At the tip of a drone's arm, a light of under 1 W has to be carried on the front of an aluminium mount that offers only two M3 threads, 31 mm above the light's axis and 21.5 mm to each side. From that axis, the lens is held by M2 screws at x ±23.6, y 13 and -7, with a sponge seal that needs a flat face, and the round light board by M2 screws at x ±11, y -5; its lead comes from behind through a rubber plug for an 8 mm hole. All of it sits in a foam pocket 54.2 mm wide with a floor 23 mm below the axis and bottom corners of 15 mm radius, is hosed down, and is needed 1,500 times a year.

One flat plate can hang from the two upper screws and carry everything else. It is cut by laser from 5052-H32, drilled and tapped in a jig, and anodised. Aluminium also takes the small heat of the light board, which lies straight on it.

The thickness is 3 mm, which gives an M2 thread more than seven turns, so no nuts are needed behind. The face stays plain all round the lens, as the seal requires. The light board's two threads run through the plate inside that seal, so their screws go in with thread lock, which also closes the holes to water.

The plate is 53.6 mm wide and reaches from 22.5 mm below the axis to 36 above. With bottom corners of 15 mm radius it follows the foam pocket with a few tenths of play. The 8 mm hole for the lead lies on the axis, behind the light board.

The model, in FreeCAD:

```python
"""Lamp plate."""

import FreeCAD as App
import Part
from FreeCAD import Vector

CLEAR = {2: 2.4, 3: 3.4, 4: 4.5, 5: 5.5, 6: 6.6}
LAMP_SCREW_Y, LAMP_SCREW_Z = 21.5, 60
CRADLE_CORNER = 15
LAMP_Z = 29
LAMP_PLATE_T, LAMP_PLATE_W, LAMP_PLATE_SPAN = 3, 53.6, (-22.5, 36)
LENS_SCREWS = tuple((side * x, y) for x, y in ((23.6, 13), (23.6, -7)) for side in (-1, 1))
LIGHT_SCREWS = ((-11, -5), (11, -5))
LAMP_GROMMET_D = 8
LAMP_SCREWS = [(side * LAMP_SCREW_Y, LAMP_SCREW_Z - LAMP_Z) for side in (-1, 1)]


def upright_edges(shape, y):
    return [e for e in shape.Edges
            if e.BoundBox.ZLength > LAMP_PLATE_T / 2 and abs(e.CenterOfMass.y - y) < 1e-4]


plate = Part.makeBox(LAMP_PLATE_W, LAMP_PLATE_SPAN[1] - LAMP_PLATE_SPAN[0], LAMP_PLATE_T,
                     Vector(-LAMP_PLATE_W / 2, LAMP_PLATE_SPAN[0], 0))
plate = plate.makeFillet(CRADLE_CORNER, upright_edges(plate, LAMP_PLATE_SPAN[0]))
plate = plate.makeFillet(3, upright_edges(plate, LAMP_PLATE_SPAN[1]))

holes = [Part.makeCylinder(LAMP_GROMMET_D / 2, LAMP_PLATE_T + 2, Vector(0, 0, -1))]
for x, y in LAMP_SCREWS:
    holes.append(Part.makeCylinder(CLEAR[3] / 2, LAMP_PLATE_T + 2, Vector(x, y, -1)))
for x, y in (*LENS_SCREWS, *LIGHT_SCREWS):
    holes.append(Part.makeCylinder(2 / 2, LAMP_PLATE_T + 2, Vector(x, y, -1)))
plate = plate.cut(holes)

result = plate
Part.show(result)
```
